The rigid toothed ring of a 50 to 1 strain wave gear is held still and takes 100 Nm at worst, when the output gives 98 Nm. z = 0 is its seat on a bearing ring; z rises toward a cover at z = 7.

The bearing ring has a centring bore of 55 mm, 3.3 mm deep below z = 0, and four M2.5 threads on a 63 mm circle from 11.25°. The cover centres on this part with a 70 mm bore. Its four M3 screws, on 62 mm from 56.25°, reach 6.2 mm in. Sixteen host M3 screws pass through on 62 mm from 0°.

The mating flexspline has 100 involute teeth: module 0.5, 20°, profile shift 1.35, thinned 0.15 mm, tips on 51.7 mm when round. They span z = −3 to 6.5. A two-lobed cam springs them 0.42 mm out and 0.40 mm in. No backlash is wanted. 2,000 rings a year, each matched to its flexspline.

With a two-lobed wave and 100 mating teeth, a ratio of 50 needs 102 teeth here. The tips lie on 51.4 mm. The sprung teeth then engage by 25.85 + 0.42 − 25.70 = 0.57 mm and pass by 0.25 mm at the short axis. The spaces are 0.712 mm wide at 52 mm, with a round root, and the tips are relieved so that entering teeth clear them.

The ring is turned from quenched and tempered 42CrMo4 tube. The teeth run straight through all 10 mm, so they can be broached; the pilots are ground.

A 3 mm spigot, 54.98 mm across, centres it in the bearing ring. It leaves 1.04 mm of steel behind the tooth roots. The 69.98 mm rim takes the cover.

Four M2.5 screws hold the ring during assembly, with heads sunk 3 mm so that the cover lies flat. The cover's M3 threads go right through the 7 mm body.

The model, in build123d:

```python
"""Circular spline."""

import math
from build123d import *

SMALL_PCD, SMALL_HOLES = 62, 16
BOLT_HOLE = 3.5  # for the host's M3 screws
FIXED_TURN = -3
INPUT_TURN = 79
PILOT_PLAY = 0.02  # off the diameter of what goes into a pilot bore
EDGE = 0.3
LEAD_IN = 0.5
M3 = 3
COVER_SCREWS = 4
SMALL_SCREW_AT = 5 * 180 / SMALL_HOLES
HOLD_CLEAR = 2.9
HOLD_SCREWS, HOLD_PCD, HOLD_AT, HOLD_SINK_D, HOLD_SINK = 4, 63, 180 / SMALL_HOLES, 5, 3
WAVE_OD = 49.1
SPLINE_TEETH = 102
WAVE = 0.42  # the flexspline's stroke, out at the cam's long axis; kept under one module, which widens the contact and bends the flexspline less
RIM_WALL = 0.5
TOOTH_H = 0.8
MESH_DEPTH = 0.57
FLEX_ROOT_D = WAVE_OD + 2 * RIM_WALL
FLEX_TIP_D = FLEX_ROOT_D + 2 * TOOTH_H
SPLINE_TIP_D = FLEX_TIP_D + 2 * (WAVE - MESH_DEPTH)
SPACE_D, SPACE_W, SPACE_ANGLE = 52, 0.712, 22.7  # the circular spline's tooth space: its width at this diameter, and the slope of its flanks
SPACE_FOOT_D, SPLINE_ROOT_D = 52.6, 52.9  # where the flanks end in the round root, and its bottom
TIP_RELIEF_R = 0.6  # inside SPACE_D the flanks curve away, so that an entering tooth passes the tip by 0.08 or more
SPLINE_D, SPLINE_W = 70, 7
SPIGOT_D, SPIGOT_H = 55, 3


def half_section(*corners):
    """Half of a round piece's section, from corners (diameter, z); a third number is a chamfer, or a radius if it is negative."""
    with BuildSketch() as section:
        Polygon(*[(c[0] / 2, c[1]) for c in corners], align=None)
        for d, z, size in [c for c in corners if len(c) == 3]:
            corner = section.vertices().sort_by_distance((d / 2, z, 0))[0]
            if size > 0:
                chamfer(corner, size)
            else:
                fillet(corner, -size)
    return Plane.XZ * section.sketch


def circle_of(pcd, count, start=0, z=0):
    """Places spaced evenly on a bolt circle."""
    angles = [math.radians(start + 360 * k / count) for k in range(count)]
    return [Pos(pcd / 2 * math.cos(a), pcd / 2 * math.sin(a), z) for a in angles]


def spline_flank(d):
    """Half the angle that a tooth space of the circular spline spans at this diameter: straight, and an arc toward the tip."""
    slope, inward = math.radians(SPACE_ANGLE), (SPACE_D - d) / 2
    if inward <= 0:
        wider = inward * math.tan(slope)
    else:
        wider = TIP_RELIEF_R * math.cos(slope) - math.sqrt(TIP_RELIEF_R ** 2 - (inward + TIP_RELIEF_R * math.sin(slope)) ** 2)
    return (SPACE_W + 2 * wider) / d


def polar(d, angle):
    return d / 2 * math.cos(angle), d / 2 * math.sin(angle)


def spline_space():
    """Section of one tooth space of the circular spline, about the x axis."""
    steps = SPLINE_TIP_D - 0.04, (SPLINE_TIP_D + SPACE_D) / 2, SPACE_D, SPACE_FOOT_D
    left, right = ([polar(d, side * spline_flank(d)) for d in steps] for side in (1, -1))
    with BuildSketch() as space:
        with BuildLine():
            for flank in (left, right):
                ThreePointArc(*flank[:3])
                Line(*flank[2:])
            ThreePointArc(left[3], polar(SPLINE_ROOT_D, 0), right[3])
            Line(left[0], right[0])
        make_face()
    return space.sketch


rim, spigot = SPLINE_D - PILOT_PLAY, SPIGOT_D - PILOT_PLAY
with BuildPart() as spline:
    revolve(half_section(
        (SPLINE_TIP_D, -SPIGOT_H, LEAD_IN), (spigot, -SPIGOT_H, EDGE), (spigot, 0), (rim, 0, EDGE), (rim, SPLINE_W, EDGE), (SPLINE_TIP_D, SPLINE_W, EDGE)), Axis.Z)
    with Locations(circle_of(SMALL_PCD, SMALL_HOLES)):
        Hole(BOLT_HOLE / 2)
    with Locations(circle_of(SMALL_PCD, COVER_SCREWS, SMALL_SCREW_AT)):
        Hole(M3 / 2)
    with Locations(circle_of(HOLD_PCD, HOLD_SCREWS, HOLD_AT, SPLINE_W)):
        CounterBoreHole(HOLD_CLEAR / 2, HOLD_SINK_D / 2, HOLD_SINK, SPLINE_W)
    with BuildSketch(Plane.XY.offset(-SPIGOT_H)):
        with PolarLocations(0, SPLINE_TEETH, INPUT_TURN - FIXED_TURN):  # a space lies over each end of the cam's long axis
            add(spline_space())
    extrude(amount=SPIGOT_H + SPLINE_W, mode=Mode.SUBTRACT)

result = spline.part
```
